Gas for a whole range, about 17 kW of propane at 2.5 kPa, has to get from the regulator at the rear to the manifold at the front.

Datum: the centre of the inlet hole in the manifold's lower face. The hole is 13 mm, in a 1.5 mm steel wall, and the tube behind it is 17 mm deep inside. That face is tilted 25 degrees, so a line square to it runs down and to the rear. The joint here must be permanent and gas-tight. The other end is a compression union for 12.7 mm tube. Its axis is level, points straight to the rear, and lies 42 mm below the datum in the same upright plane; the tube's stop is 477.6 mm behind the datum. The union needs at least 13 mm of straight, round tube. The space is warm, above an insulated oven. One per range, 60,000 a year.

The union fixes the outside at 12.7 mm. With a 1.5 mm wall, which matches the manifold's for welding, the bore is 9.7 mm. At 17 kW the propane flows at 0.18 litres a second, so 180,000 mm³/s / 74 mm² = 2.4 m/s, and the pressure lost is slight.

Plain S235 tube welds gas-tight to the steel manifold, and both are zinc plated afterwards.

One bend is enough. The pipe leaves square to the tilted face, which makes a simple round weld, and turns 65 degrees to run level to the rear. The bend's radius is 25.4 mm, twice the diameter, so the tube keeps its shape. Straight lengths of about 33 and 442 mm remain, for the bender's grip and the union.

The front end enters the manifold by 3 mm, just past its wall, and leaves the gas's way along the manifold open.

The part in FreeCAD (millimetres):

```python
"""Supply pipe, drawn where it sits in the range: x = 0 is the range's middle, y = 0 the face of its front frame, z = 0 the floor.
y runs to the rear and z up. The datum, the centre of the manifold's inlet hole, is at (-251, 24.4, 857.0)."""

from math import cos, radians, sin, tan
import FreeCAD as App
import Part
from FreeCAD import Vector

TOP = 945
TOP_Y = (38, 549)
SLOPE = 25
KNOB_RUN = 49.5
PIPE_D = 12.7
PIPE_WALL = 1.5
PIPE_X = -251
PIPE_Z = 815
PIPE_END = 502
MANIFOLD = 20
VALVE_H = 54
PANEL = App.Placement(Vector(0, TOP_Y[0], TOP), App.Rotation(Vector(1, 0, 0), SLOPE)) * App.Placement(
    Vector(0, -KNOB_RUN, 0), App.Rotation()
)
GAS = PANEL * App.Placement(Vector(0, 0, -VALVE_H), App.Rotation())

slope = radians(SLOPE)
start = GAS.multVec(Vector(PIPE_X, 0, 3 - MANIFOLD))
corner_y = start.y + (start.z - PIPE_Z) * tan(slope)
bend_r = 2 * PIPE_D
bend = bend_r * tan(radians(90 - SLOPE) / 2)  # from the corner to each end of the bend

bend_start = Vector(PIPE_X, corner_y - bend * sin(slope), PIPE_Z + bend * cos(slope))
bend_end = Vector(PIPE_X, corner_y + bend, PIPE_Z)
mid = radians(90 + SLOPE) / 2
bend_mid = bend_end + Vector(0, -bend_r * cos(mid), bend_r * (1 - sin(mid)))

path = Part.Wire([
    Part.LineSegment(start, bend_start).toShape(),
    Part.Arc(bend_start, bend_mid, bend_end).toShape(),
    Part.LineSegment(bend_end, Vector(PIPE_X, PIPE_END, PIPE_Z)).toShape(),
])
d = PIPE_D
wall = PIPE_WALL

normal = Vector(0, sin(slope), -cos(slope))
outer = path.makePipeShell([Part.Wire([Part.makeCircle(d / 2, start, normal)])], True, False)
inner = path.makePipeShell([Part.Wire([Part.makeCircle(d / 2 - wall, start, normal)])], True, False)

result = outer.cut(inner)
Part.show(result)
```
